This frame surrounds the press in a thermal cycler's lid and guides it. Datum: the press screw's axis and the underside of the steel bridge that carries the frame.

- **Bridge:** 2 mm thick, fixing points 26 mm to each side, 47.5 mm in front and behind: 3.2 mm holes for 2.9 x 9.5 mm tapping screws from above.
- **Carriage:** two arms, 20 mm wide, reach 74 mm to each side. Their underside travels from 5 to 17 mm down. The frame stops them turning (0.35 N m) and ends the stroke against 230 N.
- **Heated plate:** 134 x 97 mm, 105 °C, moves up and down inside.
- **Latch hook:** its lower edge, then 24.5 mm down, must stop 59.8 mm in front of the axis, against 60 N. An 8 mm spring behind it, 22.5 mm down, needs a seat 52.4 mm in front.
- **Cable:** 3.8 mm, leaves to the rear 15 mm left of the axis, 11 mm down.

Room: 171 mm wide, 59.7 mm behind the axis, 33.9 mm down. We build 3,000 a year.

A plate at 105 °C works about 2 mm from this part's walls, so it is moulded in glass-filled PBT, V0 grade, which stays stiff when hot.

A collar with 2 mm walls, 33 mm tall, stands round a 138 x 101 mm opening. Two slots in its sides start 20.7 mm wide and are open at the top, so the carriage drops in. Their sides stop it turning, and their floors end its stroke: 230 N / (2 x 2 x 20 mm²) = 2.9 MPa. Four screw bosses inside the collar pass this on to the bridge, about 58 N each. A third, narrow slot lets the cable out.

In front stand three ribs. The outer two hold the 8 mm spring between them and are the hook's stop. The lower middle one carries the spring, whose end rests on the collar.

A 155 x 118 mm flange, 2.5 mm thick, surrounds the collar's foot. Slots and ribs all lie in the mould's draw.

The part in build123d (millimetres):

```python
"""Inner frame. Its slots guide the carriage and end its stroke.

The press screw's axis is x = y = 0, and the front is -Y. The flange's underside is z = 0, the bridge's underside z = 33.
Constants in _Y and _Z are places in the whole machine, where the screw's axis is at y = 88 and the bridge's underside at z = 227.5.
"""

import math
from build123d import *

sin, cos, tan = (lambda a, f=f: f(math.radians(a)) for f in (math.sin, math.cos, math.tan))
SIDES = (-1, 1)


def pairs(x, *others):
    """Places left and right of the middle."""
    return [(s * x, other) for other in others for s in SIDES]


WALL = 2.5
BOSS = 6.4
FILLED_PILOT = 2.5
BLOCK_Y = 88
FRAME, FRAME_Z, OPENING, FRAME_WALL = (155, 118), 194.5, (138, 101), 2
BRIDGE_Z = 227.5
FRAME_SCREWS = pairs(26, BLOCK_Y - 47.5, BLOCK_Y + 47.5)
CARRIAGE_T = 3
ARM = (148, 20)
CARRIAGE_Z = BRIDGE_Z - 2 - CARRIAGE_T
STROKE = 12
KNUCKLE_R = 2.1
CABLE_X, CABLE_Z = -15, 216.5  # the lid's cable is gripped in the bridge's riser
LATCH_Y = 17
LATCH_Z = BRIDGE_Z - KNUCKLE_R
LATCH_SWING = 5.5
WEB_Y = 26
WEB_Z = (202, 220)
BUTTON_SCREWS = (205, 216)
LATCH_SPRING = (0.8, 8, 4, 13.5, BLOCK_Y - OPENING[1] / 2 - FRAME_WALL + 0.1 - WEB_Y)


def peg(d, h, draft=0.5):
    """A drafted boss or core pin, d across at its root on z = 0; a negative h hangs it."""
    return Solid.make_cone(d / 2, d / 2 - abs(h) * tan(draft), abs(h), Plane((0, 0, 0), z_dir=(0, 0, h)))


def slab(length, width, h, r=0, draft=0):
    """A block with its root on z = 0; a negative h hangs it."""
    with BuildPart() as block:
        with BuildSketch():
            RectangleRounded(length, width, r) if r else Rectangle(length, width)
        extrude(amount=abs(h), taper=draft)
    return block.part if h > 0 else block.part.mirror(Plane.XY)


def grown(size, by):
    return size[0] + 2 * by, size[1] + 2 * by


FRAME_H = BRIDGE_Z - FRAME_Z
FRAME_BOSSES = [(x, y - BLOCK_Y) for x, y in FRAME_SCREWS]


def frame_slots():
    # For the carriage's arms and for the cable
    return [Pos(0, 0, FRAME_H) * slab(FRAME[0], ARM[1] + 0.7, CARRIAGE_Z - STROKE - BRIDGE_Z, draft=0.5), Pos(CABLE_X, OPENING[1] / 2, FRAME_H) * slab(6, 10, CABLE_Z - 3 - BRIDGE_Z, draft=0.5)]


stop = LATCH_Y + (WEB_Y - LATCH_Y) * cos(LATCH_SWING) + (LATCH_Z - WEB_Z[0]) * sin(LATCH_SWING) - BLOCK_Y
seat = BUTTON_SCREWS[0] - LATCH_SPRING[1] / 2 - 0.2 - FRAME_Z
with BuildPart() as frame:
    add(slab(*FRAME, WALL, 12))
    fillet(frame.edges().group_by(Axis.Z)[0], 1.2)
    add(slab(*grown(OPENING, FRAME_WALL), FRAME_H, 7, 0.5))
    for x, h in ((-5.2, 17), (0, seat), (5.2, 17)):  # cradle of the latch spring and stop of the hook
        with Locations((x, stop + 4.2, WALL - 0.5)):
            add(slab(1.8, 8.5, h - WALL + 0.5, draft=0.5))
    add(slab(*OPENING, FRAME_H, 5, 0.5), mode=Mode.SUBTRACT)
    with Locations(*[(x, y, FRAME_H) for x, y in FRAME_BOSSES]):
        add(peg(BOSS + 0.6, -10))
        add(peg(FILLED_PILOT, -10), mode=Mode.SUBTRACT)
    add(frame_slots(), mode=Mode.SUBTRACT)

result = frame.part
```
